A 27 kg spraying drone stands on members like this one, each leaning out 17 degrees; 4,000 are made a year. Distances run down its axis from the body's underside. A moulded socket, 24.1 mm wide at its shoulder and slightly wider at its mouth, holds it from 10 to 42 mm, with two 3.3 mm cross holes at 30 mm, fore and aft. A tank's collar of 24 mm bore grips it from 175 to 199 mm, and a cast clamp of the same bore from 420.4 to 446.4 mm; the skid's axis is at 467.4 mm. A hard nose-first landing pushes up at the skid with as much as 820 N. Crashes break these, so a spare must be cheap.

Three neighbours grip a 24 mm round, so the choice left is what the round is made of and how thick. Carbon tube would be lighter, but this part is bought again after crashes.

The foot stands 124 mm outboard of the socket's lower end. An 820 N push bends the leg there with about 102 N m. Tube of 24 x 1 mm has a section modulus of 399 mm³, so the stress is near 255 MPa, and the thrust along the leg adds 11 MPa. 6061-T6 typically yields at about 275 MPa, but only 240 MPa is guaranteed, and the total of 266 MPa is 11% above that. With so thin a wall, a leg from a weak batch would bend in such a landing. So the wall is 1.5 mm: the section modulus is then 562 mm³ and the total stress about 189 MPa, 21% below the guaranteed yield. That costs 40 g more a leg. A harder landing may still bend it, which I accept in a cheap spare.

The tube is sawn to 436.4 mm, from the socket's shoulder to the end of the clamp. Its only other features are two 3.3 mm rivet holes, 20 mm from the top. They lie fore and aft, on the neutral axis of the sideways bending, so they cost hardly any strength. The rivets take 3.5 to 5 mm, and socket and leg together make 4.5 mm. Anodising protects it from spray.

CAD program (CadQuery, mm):

```python
"""Leg."""

import math
import cadquery as cq

ARM_Z = 492
RIVET_HOLE = 3.3
STEP_Z = -27
LEG_SPLAY = 17
LEG_D = 24
LEG_TOP_Z = ARM_Z + STEP_Z
LEG_WALL = 1.5  # with 1, a hard landing would pass the guaranteed yield
FOAM_D = 36
LEG_L = (LEG_TOP_Z - FOAM_D / 2) / math.cos(math.radians(LEG_SPLAY))  # from the body to the skid's axis
LEG_FROM = 10
SOCKET_RIVET = 30
TEE_FLOOR = 21

leg_rivets = (
    cq.Workplane("XZ", origin=(0, 0, -SOCKET_RIVET))
    .circle(RIVET_HOLE / 2)
    .extrude(LEG_D, both=True)
)

leg = (
    cq.Workplane("XY", origin=(0, 0, TEE_FLOOR - LEG_L))
    .circle(LEG_D / 2)
    .circle(LEG_D / 2 - LEG_WALL)
    .extrude(LEG_L - TEE_FLOOR - LEG_FROM)
    .cut(leg_rivets)
)

result = leg
```
